Each end of a small rotary drive's air cylinder is closed by a cap that also takes the air fitting and an adjustable end stop. The bore is 16 mm, and an O-ring in the housing seals on the cap's face within a 20.2 mm circle. From the cylinder's axis, the housing's end face reaches 33 mm forward, 17 mm back, 16.5 mm up and 17.5 mm down, less its lower front corner, and has four M3 threads, at 27 forward and 10.5 up, 24 forward and 10.5 down, and 12 back, 11.5 up and down. The fitting is M5 with an 8 mm hexagon. The stop is an M4 set screw with a 7 mm sealing nut; both must open into the bore. Pressure reaches 7 bar, and the piston strikes the stop with 141 N. Two per machine make 800 a year.

A flat plate does all of this. I choose 4 mm S235, laser-cut to the housing's outline, drilled, tapped and nickel plated. In steel, 4 mm gives five turns of M5 thread and nearly six of M4, enough for a fitting and a stop that are turned often.

Fitting and stop lie 4.5 mm to either side of the cylinder's axis. Both then open inside the 16 mm bore, and 9 mm between them leaves room for the 8 mm hexagon beside the 7 mm nut.

At 7 bar the air pushes with 0.7 × π × 20.2² / 4 = 224 N. The two rear M3 screws are nearest to the axis and take about 76 N each. Every hole goes straight through, so the same piece fits both ends of the housing when turned over. The lower front corner is cut off to follow the housing.

CAD program (CadQuery, mm):

```python
"""Wrist cap, 4 thick along x. The cylinder's axis lies at y = 14, z = -171.5; forward is -y and up is +z."""

import cadquery as cq

CLEAR = {3: 3.4}  # ISO 273 medium

WRIST_Y = (-19, 31)
WRIST_Z = (-189, -155)
WRIST_KNEE = (-15, -170)
MODULE = 1
PINION_TEETH = 18
RACK_OFF = 5
PINION_R = MODULE * PINION_TEETH / 2
PISTON_Y, PISTON_Z = PINION_R + RACK_OFF, -171.5
WRIST_CAP_T, WRIST_CAP_SCREWS = 4, [(-13, -161), (-10, -182), (26, -160), (26, -183)]
WRIST_PORT_Y, WRIST_STOP_Y = PISTON_Y - 4.5, PISTON_Y + 4.5

(y0, y1), (z0, z1) = WRIST_Y, WRIST_Z

cap = (
    cq.Workplane("YZ")
    .polyline([(y0, z1), (y0, WRIST_KNEE[1]), (WRIST_KNEE[0], z0), (y1, z0), (y1, z1)])
    .close()
    .extrude(WRIST_CAP_T)
    .edges("|X and (not (<Y and >Z))")
    .fillet(1)
)

cap = (
    cap.faces(">X")
    .workplane(origin=(0, 0, 0))
    .pushPoints([(WRIST_PORT_Y, PISTON_Z)])
    .hole(5)
    .pushPoints([(WRIST_STOP_Y, PISTON_Z)])
    .hole(4)
    .pushPoints(WRIST_CAP_SCREWS)
    .hole(CLEAR[3])
)

result = cap
```
